Our wearers command their exoskeleton from their crutches, with a radio button under each thumb. The button is round, 38 mm across and 12 high. Its top half twists off for the coin cell, so fingers must get hold of it. It has to sit at the front end of the crutch's handgrip, facing forward.

The grip's end is 34 mm across, with a bore of 20.5 mm, 21 deep. Nothing may stand out more than 30 mm beyond the grip, button included, or the thumb no longer reaches. Expect thumb pressure of about 50 N, and crutches that fall on hard floors. The wearer's hand must not feel an edge. Quantity: ten a year.

The button is wider than the grip, so the holder is a small cup on a spigot. I print it in PA12 powder: it's tough enough to take a fall, and ten a year justify no mould.

The spigot is 20 mm across and 20 long, with 0.5 mm of play for adhesive in the bore. A 12 mm hole runs through it. From the grip's 34 mm the body widens as a cone to 48 mm within 10 mm, so the hand meets no step.

The button is bonded into a seat 38.5 mm across and only 5 mm deep. Its upper 7 mm stay free to be gripped and twisted. The wall round the seat is 4.75 mm thick, narrowing at the bevelled rim, and takes the knock when the crutch falls on its side.

The holder is 20 mm long outside the grip. With the button it comes to 27 mm, inside the 30 allowed.

The model, in build123d:

```python
"""Button holder."""

from build123d import *

PRINTED_FIT = 0.5  # a printed hole over what goes into it
POD_SPIGOT_D, POD_SPIGOT_L = 20, 20
POD_D = 48
POD_L = 20
RADIO_D = 38
RADIO_SEAT = 5


def bore(points, d, z0, z1, plane=Plane.XY, mode=Mode.SUBTRACT):
    """Round holes (or, added, bosses) along Z from z0 to z1."""
    with Locations(plane), Locations(*[(x, y, (z0 + z1) / 2) for x, y in points]):
        Cylinder(d / 2, abs(z1 - z0), mode=mode)


def profile(points):
    """A half section from (diameter, z) corners, to be revolved about Z."""
    with BuildSketch(Plane.XZ) as section:
        Polygon(*[(d / 2, z) for d, z in points], align=None)
    return section.sketch


ORIGIN = [(0, 0)]
POD_FLOOR = POD_L - RADIO_SEAT

with BuildPart() as pod:
    revolve(profile([(0, -POD_SPIGOT_L), (POD_SPIGOT_D - 2, -POD_SPIGOT_L), (POD_SPIGOT_D, 1 - POD_SPIGOT_L), (POD_SPIGOT_D, 0), (34, 0), (POD_D, 10), (POD_D, POD_L - 2),
                     (POD_D - 4, POD_L), (RADIO_D + PRINTED_FIT, POD_L), (RADIO_D + PRINTED_FIT, POD_FLOOR), (0, POD_FLOOR)]), Axis.Z)
    bore(ORIGIN, 12, -POD_SPIGOT_L, POD_FLOOR)

result = pod.part
```
